At each end of a drone's spray bar the liquid turns from a level tube down into a spray tip. This elbow makes the turn and holds the tip's cap.

Datum: where the level and the upright axis cross.
- Level tube: 11 mm outside, 8 mm bore, bonded in. Its end lies 12 mm from the datum.
- The sealing face for a flat rubber seal, 15 x 9 mm, lies 20 mm below the datum. The closed cap squeezes the seal from 3 to 2.55 mm.
- The hand-turned cap slides 10.5 mm up over a 16 mm spigot. It hooks on two round lugs, 3.6 mm across, 5 mm above the sealing face and 21 mm over their tips, at right angles to the tube.
- Pressure: 4 bar at most, which pushes the cap off with 71 N.
- Crop chemicals, sun, knocks from stubble.
- 3,200 a year.

With 3,200 a year, two bores that meet and two lugs, this is a moulding. Glass-filled nylon gives the lugs strength and bonds to the tube.

I part the tool through both axes. The lugs then point along the tool's opening and need no slides of their own; each bore gets one slide.

The tube's socket is 11.1 mm wide and 10 mm deep, in a 15 mm boss that reaches 22 mm from the datum. The wall at its mouth is about 1.8 mm, so 4 bar makes 0.4 x 11.1 / 3.6 = 1.2 MPa. The seal, squeezed by 15%, presses with roughly 1 MPa on the 98 mm² of rim that it covers, which adds some 100 N to the 71 N. Each lug takes half, or 86 N: on 10.2 mm² that is 8.4 MPa in shear. The cap bears about 1.4 mm out from the spigot, so the lug's root also bends, with 86 x 1.4 / 4.6 = 26 MPa. Moist glass-filled nylon breaks at about 100 MPa, so the lugs hold.

The upright bore is 10 mm at the bottom and narrows upward by its draft. It leaves a sealing rim 3 mm wide and is no tighter than the tube's 8 mm. The top is domed, so that stubble and hoses slide off.

CAD program (FreeCAD, mm):

```python
"""Nozzle elbow."""

import math
import FreeCAD as App
import Part
from FreeCAD import Vector

DRAFT = 1
GLUE_GAP = 0.1
BRANCH_D = 11
BRANCH_SOCKET_D = 15
BRANCH_INSERT = 10
WATERWAY = 8
ELBOW_REACH, ELBOW_END = 22, -20
NOZZLE_D = 16
LUG_D = 3.6
LUG_R = 10.5
LUG_Z = 5
X_DIR, Y_DIR = Vector(1, 0, 0), Vector(0, 1, 0)


def branch_room(reach):
    """The waterway and the tube's socket in a boss that runs along +y."""
    socket, floor, slope = (BRANCH_D + GLUE_GAP) / 2, reach - BRANCH_INSERT, math.tan(math.radians(0.6 * DRAFT))
    waterway = Part.makeCone(WATERWAY / 2 - floor * slope, WATERWAY / 2, floor, Vector(0, 0, 0), Y_DIR)
    tube = Part.makeCone(socket, socket + BRANCH_INSERT * slope, BRANCH_INSERT, Vector(0, floor, 0), Y_DIR)
    return waterway.fuse(tube)


def elbow_room():
    radius, height = (WATERWAY + 2) / 2, WATERWAY / 2 + 1 - ELBOW_END
    return Part.makeCone(radius, radius - height * math.tan(math.radians(DRAFT)), height, Vector(0, 0, ELBOW_END))


crown = NOZZLE_D / 2
elbow = Part.makeCylinder(crown, crown + 1 - ELBOW_END, Vector(0, 0, ELBOW_END))
top_edges = [e for e in elbow.Edges if e.CenterOfMass.z > crown + 0.99]
elbow = elbow.makeFillet(crown - 2, top_edges)
branch = Part.makeCylinder(BRANCH_SOCKET_D / 2, ELBOW_REACH, Vector(0, 0, 0), Y_DIR)
lugs = Part.makeCylinder(LUG_D / 2, 2 * LUG_R, Vector(-LUG_R, 0, ELBOW_END + LUG_Z), X_DIR)
elbow = elbow.fuse(branch).fuse(lugs).removeSplitter()
elbow = elbow.cut(branch_room(ELBOW_REACH))
elbow = elbow.cut(elbow_room())

result = elbow.removeSplitter()
Part.show(result)
```
